Twenty-four coil ends of a servo stator join four copper rings. This part holds those rings apart above the coil heads. Heights (mm) count from its seat, away from the core; angles are seen from the wiring side.

- Seat: rim of a twelve-sided wall, 106 across flats inside, corners at 0° and every 30°.
- Copper rings: strip 0.8 x 2.4, mean radii 42.5, 46, 49.5 and 53, each open for 10° at 0°. Terminals rise 5.4 from their underside, lugs 6.4. The lugs stand at 240° on the 42.5 ring, 120° on the 46 ring and 210° on the 49.5 ring.
- Coil ends, 0.355 wire, rise 0.9 inside their ring. Teeth stand at 345° and every 30° clockwise. At +3° from each a wire goes to the 53 ring; at -3° to 42.5, 49.5 and 46 in turn.
- Room: radii 39 to 56. The housing is earthed; its wall lies at height 11, and four ribs, 4 thick, at 0° and every 90° reach down to height 8.
- 200 V class, 155 °C, varnish.
- 20,000 a year.

The part is an insulator and a jig at once: it must hold four live rings apart and guide 24 wires to the right one. Glass-filled PPS keeps its shape at 155 °C, and moulding forms every groove and window in one shot.

The floor is 1.5 mm thick. With lugs of 6.4 mm that brings the copper to 7.9 mm, only 0.1 mm short of the ribs' height, which would not insulate. The lugs therefore stand between the ribs, 30° or 17 mm from the nearest, and 3.1 mm from the wall. Under the ribs passes only the strip, at 3.9 mm, with 4.1 mm of air.

Each ring drops into a groove 1 mm wide. The ribs between grooves are 2.5 mm thick and 2.8 mm high, 0.4 mm above the strip, which lengthens the path between phases. The terminals still stand 2.6 mm clear for joining. Each groove stops short at 0°, so its ends keep the copper ring from turning.

Beside each terminal a window of 1.2 x 2.4 mm lets its coil end straight up. Twelve small lugs underneath enter the corners of the wall and fix centre and angle until the varnish sets.

CAD program (CadQuery, mm):

```python
"""Connection ring."""

import cadquery as cq

TEETH = 12
BUS_PITCH = 3.5
BUS_RADII = {name: 42.5 + k * BUS_PITCH for k, name in enumerate(("U", "W", "V", "Star"))}
BUS_GAP = 10  # degrees
COIL_END_ANGLE = 3  # from the tooth's middle
COIL_END_INSET = 0.9  # the wire comes up on the inner side of its ring
CARRIER_RADII = (40, 54.9)
CARRIER_FLOOR = 1.5
CARRIER_RIB_H = 2.8
CARRIER_GROOVE = 1
CARRIER_WINDOW = (1.2, 2.4)
CARRIER_LUG = (1.2, 2, 2.5)
CARRIER_LUG_AT = 53.9


TOOTH_ANGLES = [(k + 0.5) * 360 / TEETH for k in range(TEETH)]


def make_ring(outside, inside, height):
    return cq.Workplane("XY").circle(outside / 2).circle(inside / 2).extrude(height)


COIL_ENDS = [(name, angle + side * COIL_END_ANGLE) for k, angle in enumerate(TOOTH_ANGLES) for name, side in (("Star", -1), ("UVW"[k % 3], 1))]


def bus_terminals(name):
    """Angles of a ring's terminals, seen from the wiring side; the tooth angles above are seen from the core."""
    return sorted(-angle % 360 for ring, angle in COIL_ENDS if ring == name)


def hoop(radius, thick, z_low, z_high, angle, arc):
    """A part of a ring, about an angle."""
    return (
        cq.Workplane("XZ")
        .moveTo(radius, (z_low + z_high) / 2)
        .rect(thick, z_high - z_low)
        .revolve(arc, (0, 0, 0), (0, 1, 0))
        .rotate((0, 0, 0), (0, 0, 1), angle - arc / 2)
    )


(bore, rim), top = CARRIER_RADII, CARRIER_FLOOR + CARRIER_RIB_H
carrier = make_ring(2 * rim, 2 * bore, top)
for name, r in BUS_RADII.items():
    carrier = carrier.cut(hoop(r, CARRIER_GROOVE, CARRIER_FLOOR, top, 180, 361 - BUS_GAP))  # the groove's ends clock the ring
    for angle in bus_terminals(name):
        window = (
            cq.Workplane("XY")
            .transformed(rotate=(0, 0, angle))
            .moveTo(r - COIL_END_INSET, 0)
            .rect(*CARRIER_WINDOW)
            .extrude(top)
        )
        carrier = carrier.cut(window)

lug_x, lug_y, lug_h = CARRIER_LUG
lugs = cq.Workplane("XY").polarArray(CARRIER_LUG_AT, 0, 360, TEETH).rect(lug_x, lug_y).extrude(-lug_h)
carrier = carrier.union(lugs)  # lugs in the corners of the twelve-sided wall

result = carrier
```
